In a delivery aircraft's winch, this part carries spool and motor on the free end of a load cell, so that the cell feels the line. Let x run along the spool's axis from the spool's middle, y up from the line, and z aft. The cell's face is at z = 15.7, 12.7 mm wide, with M4 threads at x = 24 and 39, y = 0. The spool's axis is at y = -22.4, z = 50; the spool ends at x = 18, and its shaft runs in two 8 x 16 x 5 flanged bearings. The motor, 42 mm across with an 18 mm pilot and four M3 threads on a 28 mm circle, sits 58.6 mm below, and its belt must be tensioned. The line pulls forward with up to 135 N, within 15 mm of the spool's middle. 100 are needed a year.

Two bearings in line, a motor face and a foot must stay true to each other, so I mill all of them in one piece of 6061-T6.

A 5 mm plate at x = 44 to 49 takes the motor. From it a 24 mm boss reaches back to x = 23, close to the spool, and puts the bearings 23 mm apart. The foot, 16 mm wide and 5 mm thick, points the same way, so boss and foot are cut from one side, and both bearing seats are bored in line.

The motor's pilot and screw holes are slots with 3 mm of travel along the line to the spool's axis, which tension the belt.

The foot is weakest at its outer screw hole. With the line 15 mm past the spool's middle, 135 N acts at 54 mm: 7.3 N m on 48 mm³ is 152 MPa, against about 275 at yield.

The model, in OpenSCAD:

```openscad
// Winch frame. Stands on the load cell's free end, and carries motor and spool. The motor slides in slots to tension the belt.

$fn = 96;
eps = 0.01;

M3_HOLE = 3.4;
M4_HOLE = 4.5;
SEAT_PRESS = 0.01;
WOUND_D = 46;
SPOOL_Z = 50;
LINE_D = 1.2;
BEARING_688 = [8, 16, 5];  // bore, outside diameter, width
WINCH_BOSS_D = 24;
WINCH_X = [23, 44];
WINCH_T = 5;
BELT_CENTRES = 58.6;
BELT_SETTING = 3;
WINCH_MOTOR = [42, 78];
MOTOR_PCD = 28;
MOTOR_PILOT = 18;
CELL = [80, 12.7];
CELL_X = 19;
CELL_HOLES = [5, 20, 60, 75];
CELL_SPACER = 3;
WINCH_FOOT = [16, 5];
SPOOL_Y = -(WOUND_D - LINE_D) / 2;
WINCH_FACE = WINCH_X[1] + WINCH_T;

FOOT_Z = CELL_SPACER + CELL[1];
MOTOR_Y = SPOOL_Y - BELT_CENTRES;

function polar(r, angle) = r * [cos(angle), sin(angle)];

function circle_of(d, count, first = 45) =
    [for (k = [0 : count - 1]) polar(d / 2, first + 360 * k / count)];

MOTOR_SCREWS = [for (p = circle_of(MOTOR_PCD, 4)) [MOTOR_Y, SPOOL_Z] + p];

function unit(v) = v / norm(v);

// The arc that rounds corner p, between its neighbours a and b.
function corner(a, p, b, r) =
    let (
        u = unit(a - p),
        v = unit(b - p),
        half = acos(u * v) / 2,
        centre = p + unit(u + v) * r / sin(half),
        start = p + u * r / tan(half) - centre,
        first = atan2(start[1], start[0]),
        turn = sign(v[0] * u[1] - v[1] * u[0]) * (180 - 2 * half),
        steps = ceil($fn * abs(turn) / 360)
    )
    [for (i = [0 : steps]) centre + polar(r, first + turn * i / steps)];

// A polygon of [x, y, corner radius] points.
module rounded(points) {
    n = len(points);
    xy = [for (p = points) [p[0], p[1]]];
    polygon([
        for (i = [0 : n - 1])
            each corner(xy[(i + n - 1) % n], xy[i], xy[(i + 1) % n], points[i][2])
    ]);
}

// Extrudes a (y, z) profile along x.
module along_x(start, length) {
    translate([start, 0, 0])
        rotate([90, 0, 90])
            linear_extrude(length)
                children();
}

module slot(length, d) {
    hull()
        for (side = [-1, 1])
            translate([side * length / 2, 0])
                circle(d = d);
}

// In (y, z): round the motor, over the spool's boss and down to the foot.
module winch_outline() {
    r = WINCH_MOTOR[0] / 2;
    half = WINCH_FOOT[0] / 2;
    top = SPOOL_Z + r;
    rounded([
        [half, FOOT_Z, 1],
        [half, SPOOL_Z - 10, 12],
        [SPOOL_Y + 10, top, 16],
        [MOTOR_Y - r, top, r - 1],
        [MOTOR_Y - r, SPOOL_Z - r, r - 1],
        [-half - 22, SPOOL_Z - r, 10],
        [-half, FOOT_Z, 1]
    ]);
}

module winch_foot() {
    rounded([
        for (p = [[-1, 0], [1, 0], [1, WINCH_FOOT[1]], [-1, WINCH_FOOT[1]]])
            [p[0] * WINCH_FOOT[0] / 2, FOOT_Z + p[1], 1]
    ]);
}

module frame() {
    difference() {
        union() {
            along_x(WINCH_X[1], WINCH_T)
                winch_outline();
            along_x(CELL_X, WINCH_X[1] - CELL_X + eps)
                winch_foot();
            along_x(WINCH_X[0], WINCH_X[1] - WINCH_X[0] + eps)
                translate([SPOOL_Y, SPOOL_Z])
                    circle(d = WINCH_BOSS_D);
        }

        along_x(0, WINCH_FACE + eps) {
            translate([SPOOL_Y, SPOOL_Z])
                circle(d = BEARING_688[1] - SEAT_PRESS);
            translate([MOTOR_Y, SPOOL_Z])
                slot(BELT_SETTING, MOTOR_PILOT);
            for (p = MOTOR_SCREWS)
                translate(p)
                    slot(BELT_SETTING, M3_HOLE);
        }

        for (i = [0, 1])
            translate([CELL_X + CELL_HOLES[i], 0, 0])
                cylinder(d = M4_HOLE, h = SPOOL_Z / 2);
    }
}

frame();
```
